- Base of the cradle that holds a direct-sun radiometer on a cast shelf and lets it be aimed.
- Datum: the middle of the rear ring, on the instrument's centreline; distances run forward.
- Two upright rings, at 0 and 79 mm, stand on top. Each is 6 mm thick with a foot 38 mm wide, and has two M3 threads at ±15 mm.
- Two M4 screws come up through the shelf at 21 and 59 mm and pull the part down. The rear one stands in a slot, so that the cradle can swing.
- Two M4 set screws in the shelf push up from below at 11 and 69 mm, to tilt it.
- Clamping force: about 500 N per screw. The instrument weighs about 0.4 kg.
- The underside must slide on the shelf. There is no access for nuts above.
- Outdoors, 300 a year.

With no room for nuts, the hold-down screws need threads in the plate itself. At 4 mm thick, M4 gets nearly six turns.

The same thickness carries the aiming load. Each set screw pushes 10 mm from its clamp screw, so 500 N bends the plate with 5 N m. Across the 40 mm width, less the 4 mm hole, that is 5000/96 = 52 MPa, well within 6061-T6.

The ring screws enter from below and are countersunk, which leaves the underside flat to slide and swing on the shelf.

The outline is a plain rectangle of 90 × 40 mm with 2 mm corners. It reaches 5.5 mm past each ring's screws and 1 mm past the feet at each side. Laser cutting gives the outline, and a jig then places the drilled, tapped and countersunk holes, which set the rings in line.

CAD program (FreeCAD, mm):

```python
"""Cradle plate. x runs forward, and the rear ring's middle is at x = 31; the underside lies on z = 0, the centreline above y = 0."""

import FreeCAD as App
import Part
from FreeCAD import Vector

CLEAR = {2: 2.4, 3: 3.4, 4: 4.5, 5: 5.5, 6: 6.6}
SINK = {2: 4.5, 3: 6.8, 5: 11.3}    # countersinks for ISO 10642
CRADLE_U, CRADLE_W, CRADLE_T, CRADLE_SCREWS_U = (27, 114), 38, 4, (52, 90)
RING_T = 6
RING_SCREW = 15
RING_U = (CRADLE_U[0] + 1, CRADLE_U[1] - 1 - RING_T)


def hole(d, depth, origin):
    return Part.makeCylinder(d / 2, depth, origin)


def countersunk(m, depth, origin):
    sink = Part.makeCone(SINK[m] / 2, 0, SINK[m] / 2, origin)
    return hole(CLEAR[m], depth, origin).fuse(sink)


RING_SCREWS = [(u + RING_T / 2, side * RING_SCREW) for u in RING_U for side in (1, -1)]

plate = Part.makeBox(CRADLE_U[1] - CRADLE_U[0] + 3, CRADLE_W + 2, CRADLE_T,
                     Vector(CRADLE_U[0] - 1.5, -(CRADLE_W + 2) / 2, 0))
corners = [e for e in plate.Edges if abs(e.CenterOfMass.z - CRADLE_T / 2) < 1e-6]
plate = plate.makeFillet(2, corners)
for u in CRADLE_SCREWS_U:
    plate = plate.cut(hole(4, CRADLE_T, Vector(u, 0, 0)))
for u, y in RING_SCREWS:
    plate = plate.cut(countersunk(3, CRADLE_T, Vector(u, y, 0)))

result = plate.removeSplitter()
Part.show(result)
```
